This spindle is the turning half of a two-passage oil swivel in a grapple. Heights are from the face it stands on.

- Below: a manifold with a 130 mm recess, 3 mm deep. Two oil ports lie 14 mm either side of the axis, each inside an 18 x 3 mm O-ring that seals against the spindle. There are four M10 threads on a 106 mm circle at 45 degrees and an 8 mm dowel at 53 mm radius on the 0 degree side.
- Around: a fixed deck with a 136 mm hole, from 7 to 32 mm, and on it a case with an 80.2 mm bore, from 32 to 140 mm. Its oil galleries are centred at 70 mm (fed from the port at 0 degrees) and 100 mm (from the port at 180). Pressure seals for an 80 mm shaft sit at 55, 85 and 115 mm. The case is lowered on from above, seals fitted.
- On top: a cap on three M8 screws at 24 mm radius, 3 mm clear of the case.

Pressure is 350 bar, turning at about 11 rpm. Flow is 80 L/min in, and 120 L/min back through the way at 180 degrees as the grapple opens. Yearly need: 40.

The seals run on this surface under pressure, so it must be hard and smooth. It is 42CrMo4, turned, drilled, induction-hardened and ground to 79.9 mm.

Cap and case set the length at 143 mm. A foot of 129.9 mm, 15 mm thick, centres in the recess and carries the four screw holes. The dowel hole keeps the two oil ways from being swapped.

Each way is a 14 mm hole from below, at 14 mm radius, which leaves 14 mm of steel between them. A 12 mm cross hole leads out to the gallery. During assembly the seals must slide over these cross holes, whose edges would cut them. So each hole opens in a shallow waist of 77 mm, with ramps of about 18 degrees on both sides. The waists are 21 mm wide in all and stay clear of the seals' running places. The top 5 mm tapers to 77 mm, to open the seals as the case comes down.

The model, in CadQuery:

```python
"""Swivel spindle."""

from math import cos, radians, sin, tan
import cadquery as cq


def polar(radius, angle):
    return (radius * cos(radians(angle)), radius * sin(radians(angle)))


PLATE = 25
RUN = 0.1  # running clearance, off the shaft
DRILL_POINT = 118
COARSE = {8: 1.25, 10: 1.5, 12: 1.75, 16: 2, 20: 2.5, 24: 3}
CLEAR = {8: 9, 10: 11, 12: 13.5, 16: 17.5, 20: 22, 24: 26}
SEAT_EDGE = 0.5
PIVOT_Z = 965
FRAME_H = 308
FRAME_TOP_T = 20
LEAD_IN = 5
PORT_HOLE = 12
FRAME_TOP_Z = PIVOT_Z + FRAME_H
PEDESTAL_H = 90
SEAT_Z = FRAME_TOP_Z + FRAME_TOP_T + PEDESTAL_H
PILOT = 3
RING_Z = SEAT_Z + PLATE - PILOT
RACE_H = 70
RACE_STEP = 13
DECK_Z = RING_Z + RACE_STEP + RACE_H - PILOT
DECK_TOP = DECK_Z + PLATE
MANIFOLD_H = 76
OIL_WAY = 14
SPINDLE_Z = RING_Z + MANIFOLD_H - PILOT
SPINDLE_D, SPINDLE_FOOT_D, SPINDLE_FOOT_T, SPINDLE_PCD, SPINDLE_WAY_R = 80, 130, 15, 106, 14
DOWEL_HOLE = 8.2
SWIVEL_SCREW = 10
CASE_H = 108
CASE_PORTS = [(68, 20), (38, -20)]  # height over the deck, and to the side: close, open
WAIST_D, WAIST_W, WAIST_RAMP = 77, 12, 4.5  # the spindle's holes open in shallow waists, which the seals cross on 18 degree ramps
SWIVEL_CAP_GAP = 3  # over the case, which stands on the deck's rolled face
SPINDLE_L = DECK_TOP + CASE_H + SWIVEL_CAP_GAP - SPINDLE_Z
SWIVEL_CAP_R = 24
SWIVEL_CAP_ANGLES = (45, 165, 285)
SWIVEL_CAP_SCREW = 8
SWIVEL_CAP_THREAD = 14


def along(origin, z_dir, x_dir):
    return cq.Plane(origin=origin, xDir=x_dir, normal=z_dir).location


def radial(radius, angle, z):
    """A place on a round piece, its z pointing outward."""
    return along((*polar(radius, angle), z), (*polar(1, angle), 0), (0, 0, 1))


def turned(points):
    """A round piece about Z, from the (diameter, z) corners of half its section."""
    return (
        cq.Workplane("XZ")
        .polyline([(d / 2, z) for d, z in points])
        .close()
        .revolve(360, (0, 0), (0, 1))
    )


def drilled(d, depth):
    """A blind hole from the origin, against z, with the drill's point."""
    point = d / 2 / tan(radians(DRILL_POINT / 2))
    return turned([(0, 0), (d, 0), (d, -depth), (0, -depth - point)])


def tapped(d, depth):
    """A blind thread; its core hole goes three pitches deeper."""
    pitch = COARSE[d]
    thread = cq.Workplane("XY").circle(d / 2).extrude(-depth)
    return thread.union(drilled(core_drill(d, pitch), depth + 3 * pitch))


def core_drill(d, pitch):
    return round(d - pitch + 0.01, 1)


def square(pcd, turn=45):
    return [polar(pcd / 2, turn + 90 * k) for k in range(4)]


def spindle_ways():
    """The two oil ways of the spindle, close and open: bearing, and height of its gallery."""
    return [(angle, DECK_TOP + z - SPINDLE_Z) for angle, (z, _) in zip((180, 0), CASE_PORTS)]


DOWEL_AT = (SPINDLE_PCD / 2, 0)


def waist(z, d):
    """The corners of one waist of the spindle, between lands of that diameter."""
    half, ramp = WAIST_W / 2, WAIST_RAMP * (d - WAIST_D) / (SPINDLE_D - RUN - WAIST_D)
    return [(d, z - half - ramp), (WAIST_D, z - half), (WAIST_D, z + half), (d, z + half + ramp)]


d, foot = SPINDLE_D - RUN, SPINDLE_FOOT_D - RUN
spindle = turned([(0, 0), (foot - 2 * SEAT_EDGE, 0), (foot, SEAT_EDGE), (foot, SPINDLE_FOOT_T), (d, SPINDLE_FOOT_T),
                  *[corner for _, z in reversed(spindle_ways()) for corner in waist(z, d)],
                  (d, SPINDLE_L - LEAD_IN), (WAIST_D, SPINDLE_L), (0, SPINDLE_L)])

for angle, z in spindle_ways():
    way = drilled(OIL_WAY, z + OIL_WAY / 2).val()
    spindle = spindle.cut(way.moved(along((*polar(SPINDLE_WAY_R, angle), 0), (0, 0, -1), (1, 0, 0))))
    port = drilled(PORT_HOLE, WAIST_D / 2 - SPINDLE_WAY_R).val()
    spindle = spindle.cut(port.moved(radial(WAIST_D / 2, angle, z)))

spindle = spindle.cut(
    cq.Workplane("XY").pushPoints(square(SPINDLE_PCD)).circle(CLEAR[SWIVEL_SCREW] / 2).extrude(SPINDLE_FOOT_T)
)
spindle = spindle.cut(
    cq.Workplane("XY").pushPoints([DOWEL_AT]).circle(DOWEL_HOLE / 2).extrude(SPINDLE_FOOT_T)
)

for a in SWIVEL_CAP_ANGLES:
    spindle = spindle.cut(
        tapped(SWIVEL_CAP_SCREW, SWIVEL_CAP_THREAD).translate((*polar(SWIVEL_CAP_R, a), SPINDLE_L))
    )

result = spindle
```
